This plate closes the arm clamp of a small quadcopter from below and reaches forward as the floor of the camera bay. Datum is the frame centre, X forward, Y left.

Arm screws, M3 with 5.7 mm heads, enter from below at radii 8.7 and 32 mm, on lines 52.9° either side of X, fore and aft. Posts stand on top at (71, ±12) and (27.3, ±16.8), also on M3 screws. Stack screws with 5.7 mm heads must pass right through at (±15.25, ±15.25).

A key 19.2 mm long along X, 5.7 mm wide and swelling to 8.3 mm at its middle, lies flush at the centre and comes out separately. Webs 2 mm thick drop a 5 mm tab at (±17.4, 0); the plate must lift off them. Camera plates 2.5 mm thick push in from above at X 53.7 to 58, Y ±11.5, and must stay standing. Sheet for the webs and camera plates is picked to within 0.05 mm of its thickness.

A crash puts up to 467 N on one arm screw. 500 a year.

Most of the work here is in the openings. The plate is 2.5 mm carbon-epoxy sheet, routed; trial fits use phenolic laminate, which must not fly.

The key's window follows its outline with a 0.45 mm gap, so the key drops in but can't turn. Stack screws pass through 6.2 mm holes. Screws that clamp get 3.2 mm holes with a 0.3 mm lead-in.

The two kinds of tab slot differ in length. Those for the webs are 0.04 mm longer than the tab, so the plate lifts off. Those for the camera plates are 0.02 mm shorter, so the plates stand up unaided. A router's usual ±0.05 mm would swamp both fits, so before each sheet is cut, a trial slot of each kind in its margin sets the cutter's offset: a camera plate's tab must push in by hand and stand, and a web's must lift out freely. All have drilled corner reliefs and a lead-in on the upper face, for which the sheet is turned over.

The plate is widest round the arm screws, narrows to 34.4 mm at the nose, and ends just behind the clamp to save mass. Two windows lighten the floor.

CAD program (CadQuery, mm):

```python
"""Bottom plate. Drawn underside up, as the screws enter it."""

import math
import cadquery as cq

PLATE_T = 2.5
WEB_T = 2
CAMERA_T = 2.5
M3_CLEAR = 3.2
LEAD_IN = 0.3  # chamfer where a screw enters a deck, an arm or a standoff
TAB_GRIP = 0.01  # tight at each end of a tab that is pushed in by hand and stays standing
TAB_PLAY = 0.02  # at each end of a tab that a deck lifts off
SHEET_PLAY = 0.03  # at each face of a tab
TAB_R = 0.6  # at the roots of a tab; its slot has a lead-in chamfer of this size, which clears it
RELIEF_D = 1  # drilled in the corners of slots, so that square edges seat
RELIEF_IN = 0.3  # its centre, from both walls
MOUTH_DEPTH = TAB_R + RELIEF_IN / 2  # of the taper that makes a slot's lead-in, which runs out inside the slot
ARM_ANGLE = 52.9  # from the fore-and-aft line: a compressed X
INNER_SCREW_R, OUTER_SCREW_R = 8.7, 32
STACK = 30.5  # 30.5 x 30.5 M3 flight stack
CAMERA_BAY = 20.5  # micro camera up to 20 wide, on M2 pivot screws; a narrower one takes washers
ACCESS_D = 6.2  # passes the head of a stack screw
NOSE_POST = (71, 12)
FRONT_POST = (27.3, 16.8)
KEY_L, KEY_W, KEY_END_R = 19.2, 5.7, 2.6
KEY_SWELL = [(4, KEY_W / 2, 6), (0, 4.5, 4.5)]
KEY_GAP = 0.45
WEB_X = 17.4
WEB_LOWER_TAB = 5
CAMERA_Y = (CAMERA_BAY + CAMERA_T) / 2
FOOT_TAB = (53.7, 58)
NOSE_X, NOSE_W, NOSE_R = 76, 34.4, 5
CLAMP_END = [(19.7, 0, 60), (22.2, 16.8, 25), (29.6, 35.9, 5.7)]  # the short, hollow rear end and its lobe, written as if in front and turned round below
CLAMP_WAIST = (0, 23.7, 22)
CLAMP_LOBE = (24.5, 33.8, 5.5)  # where the long end of a lower plate leaves the clamp
BOTTOM_NECK = [(35.5, NOSE_W / 2, 12), (26.4, 22.9, 2)]
BOTTOM_WINDOW = [(32, 11.5, 2), (38.5, 2.6, 2.5), (55.6, 2.6, 1.2)]
SIN, COS = math.sin(math.radians(ARM_ANGLE)), math.cos(math.radians(ARM_ANGLE))


def both_sides(x, y):
    return [(x, y), (x, -y)]


def four_corners(x, y):
    return [(x, y), (x, -y), (-x, -y), (-x, y)]


def other_side(corners):
    return [(x, -y, r) for x, y, r in reversed(corners)]


def other_end(corners):
    return [(-x, y, r) for x, y, r in reversed(corners)]


def whole(half):
    """A left half, front to back, and its right half."""
    return half + other_side([corner for corner in half if corner[1]])


def tab_slot(tab, y, play):
    """Centre, length and width of the slot for a camera plate's tab."""
    return sum(tab) / 2, y, tab[1] - tab[0] + 2 * play, CAMERA_T + 2 * SHEET_PLAY


def slot_reliefs(slots):
    return [(x + dx, y + dy) for x, y, length, width in slots for dx, dy in four_corners(length / 2 - RELIEF_IN, width / 2 - RELIEF_IN)]


def outline(corners):
    """A closed wire through the corners (x, y, radius), each rounded to its radius."""
    points = [cq.Vector(x, y, 0) for x, y, _ in corners]
    arcs = []
    for i, (_, _, r) in enumerate(corners):
        corner = points[i]
        back = (points[i - 1] - corner).normalized()
        ahead = (points[(i + 1) % len(points)] - corner).normalized()
        half_angle = back.getAngle(ahead) / 2
        reach = r / math.tan(half_angle)
        middle = corner + (back + ahead).normalized() * (r / math.sin(half_angle) - r)
        arcs.append((corner + back * reach, middle, corner + ahead * reach))
    last = arcs[-1][2]
    shape = cq.Workplane("XY").moveTo(last.x, last.y)
    for start, middle, end in arcs:
        shape = shape.lineTo(start.x, start.y).threePointArc((middle.x, middle.y), (end.x, end.y))
    return shape.close()


LONG_POSTS = both_sides(*NOSE_POST) + both_sides(*FRONT_POST)
ARM_SCREWS = [place for r in (INNER_SCREW_R, OUTER_SCREW_R) for place in four_corners(r * COS, r * SIN)]
STACK_SCREWS = four_corners(STACK / 2, STACK / 2)
CAMERA_FOOT_SLOTS = [tab_slot(FOOT_TAB, y, -TAB_GRIP) for y in (CAMERA_Y, -CAMERA_Y)]
BOTTOM_SLOTS = CAMERA_FOOT_SLOTS + [(x, 0, WEB_T + 2 * SHEET_PLAY, WEB_LOWER_TAB + 2 * TAB_PLAY) for x in (WEB_X, -WEB_X)]
BOTTOM_OUTLINE = whole([(NOSE_X, NOSE_W / 2, NOSE_R), *BOTTOM_NECK, CLAMP_LOBE, CLAMP_WAIST, *other_end(CLAMP_END)])
KEY_QUARTER = [(KEY_L / 2, KEY_W / 2, KEY_END_R), *KEY_SWELL]
KEY_OUTLINE = whole(KEY_QUARTER + other_end(KEY_QUARTER[:-1]))


def tab_slots(slots):
    cut = cq.Workplane("XY").pushPoints(slot_reliefs(slots)).circle(RELIEF_D / 2).extrude(PLATE_T)
    for x, y, length, width in slots:
        cut = cut.union(cq.Workplane("XY").center(x, y).rect(length, width).extrude(PLATE_T))
    return cut


def slot_mouth(x, y, length, width):
    """The lead-in chamfer of a slot, from its rim on the face that the tab enters."""
    rim = cq.Sketch().rect(length + 2 * TAB_R, width + 2 * TAB_R).vertices().fillet(TAB_R + RELIEF_IN)
    return cq.Workplane("XY").placeSketch(rim).extrude(MOUTH_DEPTH, taper=45).translate((x, y, 0))


plate = outline(BOTTOM_OUTLINE).extrude(PLATE_T)
plate = plate.cut(outline(KEY_OUTLINE).offset2D(KEY_GAP).extrude(PLATE_T))
for window in (BOTTOM_WINDOW, other_side(BOTTOM_WINDOW)):
    plate = plate.cut(outline(window).extrude(PLATE_T))
plate = plate.cut(tab_slots(BOTTOM_SLOTS))
for slot in BOTTOM_SLOTS:
    plate = plate.cut(slot_mouth(*slot))
plate = plate.cut(cq.Workplane("XY").pushPoints(STACK_SCREWS).circle(ACCESS_D / 2).extrude(PLATE_T))
plate = (
    plate.copyWorkplane(cq.Workplane("XY", origin=(0, 0, PLATE_T)))
    .pushPoints(ARM_SCREWS + LONG_POSTS)
    .cskHole(M3_CLEAR, M3_CLEAR + 2 * LEAD_IN, 90)
)

result = plate
```
